A robot's emergency stop button comes through a hole in a painted plastic cover. This ring finishes the hole.

- Cover: 3 mm thick, hole 67 mm, flat around it; the flat leans back by 3° while the button moves level
- Button head: 60 mm across. Its rear edge stands 4.5 mm ahead of the cover when out and 0.5 mm when pressed; it must never rub.
- Pressed, the head latches, and fingers must turn it to let it go. The front edge of its grip is then 8.5 mm ahead of the cover; at the sides at least 4 mm of it must stay free.
- Hides the routed edge of the hole
- Indoors, touched by hands; black
- 300 a year

The free grip limits the height. The latched head's edge stands 8.5 mm out, so a ring 3 mm high leaves 5.5 mm for the fingers at the sides.

The bore is 63 mm, 1.5 mm clear of the head all round. The 3° lean shifts the ring by only a fraction of that over its height, so the head never touches.

A neck 66 mm across drops into the 67 mm hole and centres the ring. It reaches 4 mm down, past the cover's 3 mm, so it hides the whole routed edge. Outside, a flange 72 mm across laps the hole's rim by 2.5 mm and gives a face to glue, with 0.1 mm left for the bond. Its outer edge is bevelled, so that a hand slides over it.

With a 1.5 mm neck and 300 pieces a year, resin printing suits it. It needs no mould, and its smooth surface takes paint well.

The black that the brief asks for is wrong here. The ring is the background of a red emergency stop button, and ISO 13850 wants that yellow, so that the button is found at a glance. A black ring misses that, so the ring must be painted yellow. That departs from the brief, so the lead engineer has to change the colour there first. Only the paint changes, and the ring's shape stays as it is. Until then the model keeps the black, and no ring is painted or fitted.

CAD program (build123d, mm):

```python
"""Button collar."""

from build123d import *

WALL = 3  # of every formed cover
BOND = 0.1  # glue line
STOP_HOLE = 67
STOP_COLLAR_D = 70
STOP_HEAD_D = 60


def outline(points, radius=0):
    """A face inside these corners, which are rounded by one radius or by a third number of their own."""
    with BuildSketch() as sketch:
        with BuildLine():
            Polyline(*[p[:2] for p in points], close=True)
        make_face()
        for p in points:
            if r := p[2] if len(p) > 2 else radius:
                fillet(sketch.vertices().sort_by_distance((*p[:2], 0))[0], r)
    face = sketch.face()
    return face if face.normal_at().Z > 0 else -face


def turned(profile):
    """The solid that a closed profile of (radius, z) sweeps about z."""
    return Solid.revolve(Plane.XZ * outline(profile), 360, Axis.Z)


bore, neck = STOP_HEAD_D / 2 + 1.5, STOP_HOLE / 2 - 0.5
with BuildPart() as collar:
    add(turned([(bore, -WALL - 1), (neck, -WALL - 1), (neck, BOND), (STOP_COLLAR_D / 2 + 1, BOND), (STOP_COLLAR_D / 2 + 1, 1.5), (STOP_COLLAR_D / 2 - 0.5, 3), (bore, 3)]))

result = collar.part
```
